This piece fixes a skate buckle's lever to the cuff, outdoors, and 100,000 are needed a year. From the middle of the hinge axis, the cuff's centre of curvature lies 78 mm inward and 9 mm forward; on its 67.3 mm radius stand two radial M4 screws with 7.6 mm heads, 3.8 and 16.9 degrees forward, the lever's 3 mm feet land 9.1 mm off centre at 70 mm radius and 20.5 degrees, its 4.15 mm journals turn between 12.2 and 14.45 mm off centre, and a plastic spring rests its heel 8 mm inward and its two feet 8.1 mm off centre at 70.6 mm radius and 5.6 degrees, and hooks under a 5.4 mm wide edge, 3.6 mm behind the axis and 8.75 mm inward. The strap pulls the journals backward with 500 N in all, and a shove on the open lever puts 390 N on the back of each hinge support, 5 mm inward of the axis.

The pull acts well above the cuff, so bending decides this piece. I use 1.5 mm S355 strip, blanked, formed, pierced and electrocoated.

Two lugs carry the journals in 4.3 mm holes, which leaves 0.15 mm of clearance. At 500 N the floor sees 500 x 8.75 = 4,400 N mm. Flat strip 28.2 mm wide would reach 414 MPa, past its 355 MPa yield, so each lug runs on as a rim, 4.6 mm high at first and falling along the arch. The lugs' backs are straight, to catch the open lever.

The floor is flat at the hinge and then follows a 70 mm radius, where the lever's feet land. Dishes 1.2 mm deep reach down to the cuff and sink the screw heads; their 5 mm holes are pierced after forming, to stay round. A tab, raised 0.75 mm in a window, gives the spring its edge. The window's corners are the weak spot, and I expect the shove to make them yield a little.

The model, in CadQuery:

```python
"""Base: origin on the floor's top face, 8 mm inward of the middle of the hinge axis; x points forward, z outward."""

from math import cos, degrees, radians, sin, tan
import cadquery as cq

T = 1.5
BEND_R = 1.5 * T
PIVOT_H = 8
BASE_X, FLAT_X, CUFF_R, END_AT = -7, 9, 70, 27.5
LUG_Y, LUG_R, LUG_BACK, LUG_FRONT = 12.6, 4.3, 6, 30  # a lug's edges lean so many degrees; its back runs straight to the floor
FLOOR_Y = LUG_Y - BEND_R - 0.1  # half the width of the tail and of the far end
RIM_H, RIM = 4.6, [(14.5, 3.55), (24.5, 0)]
LUG_HOLE = 4.3
TAIL_R, RIM_R, LUG_BLEND, PUNCH_R = 1, 3, 2.5, 0.7
HOLE_D, HOLE_AT, HOLE_PITCH = 5, 4.6, 16  # clearance for M4; measured along the arch
DIMPLE_D, DIMPLE_DEEP, DIMPLE_SLOPE, DIMPLE_R = 8, 1.2, 40, 0.4  # seat for an ISO 7380 M4 head
RIB_Y, RIB_R, RIB_H, RIB_FROM, RIB_TO = 8.1, 2.3, 0.6, 6, 21.3
TAB_W, TAB_X, TAB_TIP, TAB_H, TAB_RAMP = 5.4, -5.4, -3.6, 0.75, 1.1
WINDOW_W, WINDOW_X = TAB_W + 2 * T, -1.2  # the window round the tab


def polar(r, angle, centre=(0, 0)):
    """The point r from centre in a side view, angle degrees from straight up (+z) toward the front (+x)."""
    return (centre[0] + r * sin(radians(angle)), centre[1] + r * cos(radians(angle)))


def both_sides(half):
    """A closed outline from its corners on the side +y."""
    return half[::-1] + [(x, -y) for x, y in half]


CUFF = (FLAT_X, -CUFF_R)
LUG_X = -LUG_R / cos(radians(LUG_BACK)) - (PIVOT_H - BEND_R) * tan(radians(LUG_BACK))
LUG_END = (LUG_R / cos(radians(LUG_FRONT)) + (PIVOT_H - RIM_H) * tan(radians(LUG_FRONT)), RIM_H)
LUG_APEX = polar(LUG_R / sin(radians(LUG_BACK + LUG_FRONT) / 2), (LUG_BACK - LUG_FRONT) / 2, (0, PIVOT_H))
HOLES = [HOLE_AT, HOLE_AT + HOLE_PITCH]
TAB_WINDOW = both_sides([(TAB_TIP, TAB_W / 2), (TAB_X, TAB_W / 2), (TAB_X, WINDOW_W / 2), (WINDOW_X, WINDOW_W / 2)])


def on_arch(along, up=0):
    """The plane that touches the base's floor so far along its arch, or lies so far up from there."""
    angle = degrees(along / CUFF_R)
    x, z = polar(CUFF_R + up, angle, CUFF)
    a = radians(angle)
    return cq.Plane((x, 0, z), xDir=(cos(a), 0, -sin(a)), normal=(sin(a), 0, cos(a)))


def across_arch(along, up=0):
    """The plane square to the arch at the same point, facing the far end."""
    plane = on_arch(along, up)
    return cq.Plane(plane.origin, xDir=(0, 1, 0), normal=plane.xDir)


def base_form(t):
    """The room over the formed base, down to t under its top face."""
    slope = radians(DIMPLE_SLOPE)
    seat = DIMPLE_D / 2 + t * tan(slope / 2)
    dimple = (
        cq.Workplane(obj=cq.Solid.makeCone(seat, seat + 2 / tan(slope), 2))
        .edges("<Z")
        .fillet(DIMPLE_R + t)
    )

    # the floor is flat at the hinge and then curved to the cuff
    arch_end = polar(CUFF_R - t, 35, CUFF)
    form = (
        cq.Workplane("XZ", origin=(0, LUG_Y + t, 0))
        .moveTo(FLAT_X, -t)
        .threePointArc(polar(CUFF_R - t, 17.5, CUFF), arch_end)
        .lineTo(arch_end[0], 20)
        .lineTo(-30, 20)
        .lineTo(-30, -t)
        .close()
        .extrude(2 * (LUG_Y + t))
    )
    # sides, bent up
    form = (
        form.edges()
        .filter(lambda e: abs(e.Center().y) > 1 and e.BoundingBox().zmax < 1)
        .fillet(BEND_R + t)
    )

    # dished seats for the screws
    for s in HOLES:
        form = form.union(dimple.val().moved(on_arch(s, -DIMPLE_DEEP - t).location))
    centres = [on_arch(s, -t).origin for s in HOLES]
    rim = seat + DIMPLE_DEEP / tan(slope)

    def on_rim(edge):
        """Whether an edge runs round the mouth of a seat."""
        ends = (edge.startPoint(), edge.endPoint())
        return any(all(abs((p - c).Length - rim) < 0.4 for p in ends) for c in centres)

    form = form.edges().filter(on_rim).fillet(DIMPLE_R + T - t)

    # ribs
    rib_points = [(RIB_Y, 0), (-RIB_Y, 0)]
    sweep_r = CUFF_R + RIB_H - RIB_R
    ribs = (
        cq.Workplane(across_arch(RIB_FROM, RIB_H - RIB_R))
        .pushPoints(rib_points)
        .circle(RIB_R - t)
        .revolve(degrees((RIB_TO - RIB_FROM) / CUFF_R), (0, -sweep_r, 0), (1, -sweep_r, 0))
    )
    form = form.cut(ribs)
    for s in (RIB_FROM, RIB_TO):
        form = form.cut(
            cq.Workplane(across_arch(s, RIB_H - RIB_R)).pushPoints(rib_points).sphere(RIB_R - t)
        )

    # raised tab
    reach = (TAB_TIP + WINDOW_X) / 2 - TAB_X
    tab = (
        cq.Workplane("XZ", origin=(TAB_X, (TAB_W + T) / 2, -t))
        .polyline([(0, 0), (0, -T), (reach, -T), (reach, TAB_H), (TAB_RAMP, TAB_H)])
        .close()
        .extrude(TAB_W + T)
    )
    return form.cut(tab)


base = base_form(T).cut(base_form(0))

# side view of the lugs and rims
side = (
    cq.Workplane("XZ", origin=(0, 20, 0))
    .polyline(
        [(BASE_X, BEND_R), (BASE_X, -20), (50, -20), (50, RIM[-1][1]), *RIM[::-1], LUG_END, LUG_APEX, (LUG_X, BEND_R)]
    )
    .close()
    .extrude(40)
)
for corner, radius in ((LUG_APEX, LUG_R), (LUG_END, LUG_BLEND)):
    side = side.edges(cq.selectors.NearestToPointSelector((corner[0], 0, corner[1]))).fillet(radius)
side = side.cut(
    cq.Workplane("XZ", origin=(0, 20, 0)).moveTo(0, PIVOT_H).circle(LUG_HOLE / 2).extrude(40)
)
base = base.intersect(side)

# plan: the sides end square, in round corners, and a window lies round the tab
for x, radius in ((LUG_X - 15, TAIL_R), (RIM[-1][0] + 15, RIM_R)):
    base = base.cut(
        cq.Workplane("XY")
        .pushPoints([(x, FLOOR_Y + 5), (x, -FLOOR_Y - 5)])
        .box(30, 10, 40)
        .edges("|Z")
        .fillet(radius)
    )
window = (
    cq.Workplane("XY", origin=(0, 0, -20))
    .polyline(TAB_WINDOW)
    .close()
    .extrude(40)
    .edges("|Z")
    .fillet(PUNCH_R)
)
base = base.cut(window)

# far end, cut square to the arch
base = base.cut(cq.Workplane(across_arch(END_AT)).rect(100, 100).extrude(50))
base = base.faces("<X or >X").edges().filter(lambda e: e.Length() < 2 * T).fillet(PUNCH_R)

for s in HOLES:
    base = base.cut(cq.Workplane(on_arch(s)).circle(HOLE_D / 2).extrude(-(DIMPLE_DEEP + 2 * T)))

result = base
```
